In the nose of a robot wrist, one plate has to join motor, gear and wrist casting. Peak torque is 23 N m.

The datum is the motor's face, z = 0, on the last axis. Angles count from x, and y points to the neighbouring gear, whose face at y = 21 reaches up to z = 1.5.

- **Motor, below:** 22 mm pilot, 2.5 high; four M3 threads on a 30 mm circle at 45°.
- **Casting, also at z = 0:** M3 threads on a 47 mm circle at 22.5°, 157.5°, 247.5° and 292.5°; 3 mm pins at 202.5° and 337.5°.
- **Gear, above:** a fixed ring of 50 mm with a 38 mm pilot, 2 mm long, and M3 holes every 45° on a 44 mm circle. Its turning parts begin level with the ring's seat.

For setting zero, a 4 mm gauge must find the plate's edge opposite y. Keep within 60 mm diameter and as thin as you can, since the height adds to the wrist. 1,500 a year.

The plate must centre a gear on a motor, so I turn both pilot bores on one axis. C45 gives good threads in a thin section. It is blackened.

It is 56 mm wide and 4.5 mm thick. The upper side has a 38 mm recess for the gear's pilot, 2.2 mm deep. The 2.3 mm web below it carries the motor, and its low screw heads stay in the recess, under the gear's turning parts.

The gear's ring lies over the casting's screws, so those are countersunk. Two reamed holes take the pins.

A flat at y = 20.7 clears the neighbouring gear by 0.3 mm. It cuts away the gear screw at 90°, so seven remain. At the peak each carries 23 / (7 × 0.022) = 149 N, which is little for M3 in 4.5 mm of steel.

A notch 4 mm wide and 3 mm deep in the opposite edge takes the gauge.

The model, in CadQuery:

```python
"""Nose plate."""

import math
import cadquery as cq

GAUGE = 4
NOTCH_DEPTH = 2
NOSE_R = 28
NOSE_PLATE_T = 4.5
NOSE_FLAT_Y = 20.7
NOSE_BOLT_ANGLES, NOSE_DOWEL_ANGLES, NOSE_PCD = (22.5, 157.5, 247.5, 292.5), (202.5, 337.5), 47
J6_PILOT = (38, 2)
J6_SPLINE_PCD = 44
J6_SPLINE_ANGLES = range(135, 450, 45)
MOTOR_PCD, MOTOR_PILOT = 30, 22
CLEARANCE = {2.5: 2.9, 3: 3.4, 4: 4.5, 5: 5.5, 6: 6.6, 8: 9}


def circle_of(pcd, angles):
    """Places on a bolt circle: at those angles, or so many evenly spaced and straddling x."""
    if isinstance(angles, int):
        angles = [(k + 0.5) * 360 / angles for k in range(angles)]
    return [(pcd / 2 * math.cos(math.radians(a)), pcd / 2 * math.sin(math.radians(a))) for a in angles]


SINK = 2.3  # diameters

NOSE_BOLTS = circle_of(NOSE_PCD, NOSE_BOLT_ANGLES)
NOSE_DOWELS = circle_of(NOSE_PCD, NOSE_DOWEL_ANGLES)
J6_SPLINE_BOLTS = circle_of(J6_SPLINE_PCD, J6_SPLINE_ANGLES)
NOSE_PLATE_WEB = NOSE_PLATE_T - J6_PILOT[1] - 0.2
NOSE_PLATE_PROFILE = [(MOTOR_PILOT / 2 + 0.3, 0), (NOSE_R, 0), (NOSE_R, NOSE_PLATE_T), (J6_PILOT[0] / 2 + 0.3, NOSE_PLATE_T), (J6_PILOT[0] / 2, NOSE_PLATE_T - 0.3),
                      (J6_PILOT[0] / 2, NOSE_PLATE_WEB), (MOTOR_PILOT / 2, NOSE_PLATE_WEB), (MOTOR_PILOT / 2, 0.3)]

plate = (
    cq.Workplane("XZ")
    .polyline(NOSE_PLATE_PROFILE)
    .close()
    .revolve(360, (0, 0, 0), (0, 1, 0))
    .faces(">Z")
    .workplane(origin=(0, 0, NOSE_PLATE_T))
    .pushPoints(NOSE_BOLTS)
    .cskHole(CLEARANCE[3], SINK * 3, 90)
    .pushPoints(J6_SPLINE_BOLTS)
    .hole(3)
    .pushPoints(circle_of(MOTOR_PCD, 4))
    .hole(CLEARANCE[3])
    .pushPoints(NOSE_DOWELS)
    .hole(3)
)

flat = (
    cq.Workplane("XY", origin=(0, NOSE_FLAT_Y, -0.2))
    .box(80, 30, NOSE_PLATE_T + 1, centered=(True, False, False))
)
notch = (
    cq.Workplane("XY", origin=(0, -40, -0.2))
    .box(GAUGE, NOTCH_DEPTH - NOSE_R + 1 + 40, NOSE_PLATE_T + 1, centered=(True, False, False))
    .edges("|Z")
    .fillet(1.6)
)

result = plate.cut(flat).cut(notch)
```
